Each side of a goose decoy's head needs a dark, glossy eye that catches the light and cannot be knocked or picked out in the field. It goes into a drilled 7 mm hole in a blown HDPE wall, 2 mm thick with some scatter, on a flat seat inside a ring of raised lids that leaves 13 mm clear; behind the wall there is free room. It is pushed in by hand from outside, sees sun, rain and frost, and 6,000 are needed a year.

Gloss is the point of this piece, so it is moulded in black PP, with the dome in a polished cavity. No painting or gluing follows.

The dome is 10 mm across and 3 mm high. It covers the edge of the 7 mm hole by 1.5 mm all round and leaves the same to the lids. A 0.5 mm upright edge at its foot gives it a clean outline on the flat seat.

Behind it is a stem 5 mm long and 7.08 mm across, which fills the hole without rattling. The stem is hollow, with a wall of about 1 mm, so it gives as its 7.6 mm barb passes through. The barb catches 2.4 mm behind the seat, which leaves 0.4 mm for a blown wall that comes out thick. The hollow also keeps the plastic under the dome thin, against sink marks. Two slides in the mould form the neck in front of the barb.

CAD program (CadQuery, mm):

```python
"""Eye. Its hollow stem fills the hole, and gives while its barb snaps behind the head's wall."""

import math
import cadquery as cq

DRAFT = 1
EYE_D = 10
EYE_H = 3
EYE_HOLE, EYE_STEM, EYE_GRIP, EYE_BARB, EYE_CATCH, EYE_CORE = 7, 5, 0.08, 0.3, 2.4, 5


def lean(height, angle=DRAFT):
    """How far a drafted wall leans over that height."""
    return height * math.tan(math.radians(angle))


stem, core = (EYE_HOLE + EYE_GRIP) / 2, EYE_CORE / 2
barb = EYE_HOLE / 2 + EYE_BARB
rise = EYE_H - 0.5
dome = ((EYE_D / 2) ** 2 + rise**2) / (2 * rise)

eye = (
    cq.Workplane("XZ")
    .moveTo(0, EYE_H)
    .lineTo(0, EYE_H / 2)
    .lineTo(core - 1, EYE_H / 2)
    .lineTo(core, 0.5)
    .lineTo(core + lean(EYE_STEM), -EYE_STEM)
    .lineTo(stem - 0.4, -EYE_STEM)
    .lineTo(barb, -EYE_CATCH - 0.4)
    .lineTo(barb, -EYE_CATCH)
    .lineTo(stem, -EYE_CATCH)
    .lineTo(stem, 0)
    .lineTo(EYE_D / 2, 0)
    .lineTo(EYE_D / 2, 0.5)
    .radiusArc((0, EYE_H), -dome)
    .close()
    .revolve(360, (0, 0, 0), (0, 1, 0))
)

result = eye
```
